Right wall of a pipetting robot, 150 a year, ethanol-wiped. Positions are y/z in mm, from mid-depth and bench.

Base (z 13–31): M5 at ±60, ±180/22; 5 mm dowels ±120/22. Beam: M5 at 157.5/328, 386, 444; dowels 157.5/365, 456.

Inside, three belt drives:
- Rails, M3 at 40 pitch: nine about −16/173, five about −20/50.
- Motor feet, two M3 each, at the upper front and lower rear corners of 52 x 31: 110/105, 174/135, 174/75.
- M4 idlers: −190/105, −76/135, −126/75.
- 5 mm stop pins: −167.5, 11.5/115.5; −54.5, 134.5/145.5; −104.5, 64.5/85.5.
- M3 sensor screws: −181, −188/200; 148, 155/200; −121, −128/91.
- M3 cover spacers: −184/150, −170/63, 60/121, 83.5/63.
- M3 screws of the housing's back: 217/55, 200.

Inside, higher up: M4 earth screw, 212/375; M3 spacers of the inlet's cover, 150/521, 191/484.

Through it: mains inlet, body 27.1 x 47.1, at 170/505, its M3 screws at 150 and 190/505; 9-pin socket, 18.8 x 10.6, at 190/350, its M3 screws at 177.5 and 202.5/350; M10 x 0.75 socket at 176/257.

The drive housing reaches z 221. Load: 140 N and 25 N·m in plane.

Three drives, two rails and their stops must keep their places to each other, so they all sit on one face of one plate. I mill it from 18 mm 6061 and drill the drives' holes in one jig.

The plate is L-shaped. Its front part reaches z = 229 mm and covers the drive housing, which ends at 221 mm. The upright is 121 mm deep and rises to z = 556 mm, because the mains inlet reaches above the beam. Under 25 N·m the upright sees 25,000 / (18 x 121² / 6) = 0.6 MPa.

The thickness lets the drives' threads end blind, so the outside stays smooth. It also takes M5 heads sunk 6 mm with 12 mm left under them.

The inlet's opening is 27.5 x 47.5 mm and the 9-pin socket's 19.5 x 11.5 mm, both with 2.2 mm corners. Stop pins and dowels are pressed into reamed holes. Powder coat resists the ethanol; threads, fits and the seats of the base, beam, rails, motor feet, idlers and earth lug are masked.

CAD program (CadQuery, mm):

```python
"""Right frame."""

import cadquery as cq

BOTH = (-1, 1)
PITCH = {3: 0.5, 4: 0.7}  # ISO metric coarse
CLEARANCE = {5: 5.5}
CAP_HEAD = {5: 8.5}
TIGHT = 0.02  # interference of pins and bushes
SHEET = 1.5  # covers
HALF_W, HALF_D, FRAME_T = 307, 225, 18
FOOT_H = 13
UPRIGHT_Y = 104
FRAME_ROUND = 6
FRAME_EDGE = 2
HOUSING_Y = (-215, 207)
UPPER_Z, LOWER_Z, ROW_PITCH = 175, 52, 136
RAIL_DROP = 2
JAW_HALF, BUMPER_T, STOP_D, STOP_RISE = 10, 2, 5, 10.5
STOP_OFF, OVERRUN = JAW_HALF + BUMPER_T + STOP_D / 2, 2  # the stops lie past the last work positions, which are taught
DRIVES = {
    "front": dict(y=-153, z=UPPER_Z, travel=(0, 150), belt_z=105, motor_y=110, idler_y=-190, vane=(-18, 25)),
    "rear": dict(y=120, z=UPPER_Z, travel=(-160, 0), belt_z=135, motor_y=174, idler_y=-76, vane=(18, 25)),
    "lower": dict(y=48, z=LOWER_Z, travel=(-ROW_PITCH - OVERRUN, OVERRUN), belt_z=75, motor_y=174, idler_y=-126, vane=(-21, 39)),
}
MINI = dict(height=10, pitch=40, screw=3, sink=4.5)
UPPER_RAIL, LOWER_RAIL = (-16, UPPER_Z - RAIL_DROP, 340), (-20, LOWER_Z - RAIL_DROP, 200)  # y, z, length
BEAM_Y = (151.5, 163.5)
INLET_AT, STOP_PORT, DATA_PORT = (170, 505), (176, 257), (190, 350)  # y, z
OUTSIDE = HALF_W + FRAME_T


def row(middle, pitch, count):
    return [middle + pitch * (k - (count - 1) / 2) for k in range(count)]


def rail_screws(guide, rail):
    y, z, length = rail
    return [(hole, z) for hole in row(y, guide["pitch"], int((length - 12) // guide["pitch"]) + 1)]


def sensor_screws(drive):
    vane_y, vane_z = drive["vane"]
    way = 1 if vane_y > 0 else -1
    y = drive["y"] + drive["travel"][vane_y > 0] + vane_y
    return [(y + way * x, drive["z"] + vane_z) for x in (10, 17)]


# Places in the frame, as (y, z)
Y_STOPS = [(d["y"] + end + s * STOP_OFF, d["belt_z"] + STOP_RISE) for d in DRIVES.values() for end, s in zip(d["travel"], BOTH)]
BASE_SCREWS = [(y, 22) for y in row(0, 120, 4)]
BEAM_SCREWS = [(sum(BEAM_Y) / 2, z) for z in row(386, 58, 3)]
BASE_DOWELS = [(y, 22) for y in row(0, 240, 2)]
BEAM_DOWELS = [(sum(BEAM_Y) / 2, z) for z in (365, 456)]
PANEL_POSTS = [(-184, 150), (-170, 63), (60, 121), (83.5, 63)]
DRIVE_BACK_SCREWS = [(HOUSING_Y[1] + 10, z) for z in (55, 200)]
BRACKET_SCREWS = [(d["motor_y"] - s * 26, d["belt_z"] + s * 15.5) for d in DRIVES.values() for s in BOTH]
Y_IDLERS = [(d["idler_y"], d["belt_z"]) for d in DRIVES.values()]
SENSOR_SCREWS = [p for d in DRIVES.values() for p in sensor_screws(d)]
DSUB_SCREWS = [(DATA_PORT[0] + s * 12.5, DATA_PORT[1]) for s in BOTH]  # D-sub shell E
INLET_SCREWS = [(INLET_AT[0] + s * 20, INLET_AT[1]) for s in BOTH]
EARTH_SCREW = [(212, 375)]
BOX_POSTS = [(150, 521), (191, 484)]


def rod(d, xs, points):
    """A cylinder along x between two limits at each point."""
    return cq.Workplane("YZ", origin=(xs[0], 0, 0)).pushPoints(points).circle(d / 2).extrude(xs[1] - xs[0])


def tapped(d, length, seat, points, way=1):
    """Blind tapped holes, with room under the tip, for screws whose heads seat at x and that go in toward way."""
    depth = length + 2 * PITCH[d]
    thread = rod(d, (seat, seat + way * depth), points)
    return thread.union(rod(d - PITCH[d], (seat, seat + way * (depth + 2 * PITCH[d])), points))


def side_frame(low, high):
    frame = (
        cq.Workplane("YZ", origin=(HALF_W, 0, 0))
        .polyline([(-HALF_D, FOOT_H), (HALF_D, FOOT_H), (HALF_D, high), (UPRIGHT_Y, high), (UPRIGHT_Y, low), (-HALF_D, low)])
        .close()
        .extrude(FRAME_T)
    )
    frame = frame.edges("|X and (not <Z)").fillet(22)
    frame = frame.edges("|X").edges("<Z").fillet(8)
    frame = frame.faces(">X").edges().fillet(FRAME_ROUND)
    frame = frame.faces("<X").edges().fillet(FRAME_EDGE)
    return (
        frame
        .cut(rod(CLEARANCE[5], (HALF_W - 1, OUTSIDE), BASE_SCREWS + BEAM_SCREWS))
        .cut(rod(CAP_HEAD[5] + 0.5, (HALF_W + 12, OUTSIDE), BASE_SCREWS + BEAM_SCREWS))
        .cut(rod(5 - TIGHT, (HALF_W - 1, OUTSIDE + 5), BASE_DOWELS + BEAM_DOWELS))
    )


frame = side_frame(229, 556)
for (y, z), (w, h) in ((INLET_AT, (13.75, 23.75)), (DATA_PORT, (9.75, 5.75))):  # IEC 60320 C14 and D-sub cut-outs
    frame = frame.cut(
        cq.Workplane("YZ", origin=(HALF_W, y, z)).rect(2 * w, 2 * h).extrude(FRAME_T).edges("|X").fillet(2.2)
    )
frame = (
    frame
    .cut(rod(10, (HALF_W, OUTSIDE), [STOP_PORT]))  # M10 x 0.75
    .cut(tapped(3, 8, OUTSIDE + 3, INLET_SCREWS, way=-1))
    .cut(tapped(3, 6, OUTSIDE + 1, DSUB_SCREWS, way=-1))
)
for rail in (UPPER_RAIL, LOWER_RAIL):
    seat = HALF_W - MINI["height"] + MINI["sink"]
    frame = frame.cut(tapped(MINI["screw"], 4 * MINI["screw"], seat, rail_screws(MINI, rail)))
frame = (
    frame
    .cut(tapped(3, 12, HALF_W - 6, BRACKET_SCREWS))
    .cut(tapped(3, 10, HALF_W - 5, SENSOR_SCREWS))
    .cut(tapped(4, 8, HALF_W, Y_IDLERS))
    .cut(tapped(3, 6, HALF_W, PANEL_POSTS + BOX_POSTS))
    .cut(tapped(3, 6, HALF_W - SHEET, DRIVE_BACK_SCREWS))
    .cut(tapped(4, 8, HALF_W - 1.3, EARTH_SCREW))
    .cut(rod(STOP_D - TIGHT, (HALF_W, HALF_W + 9), Y_STOPS))
)

result = frame
```
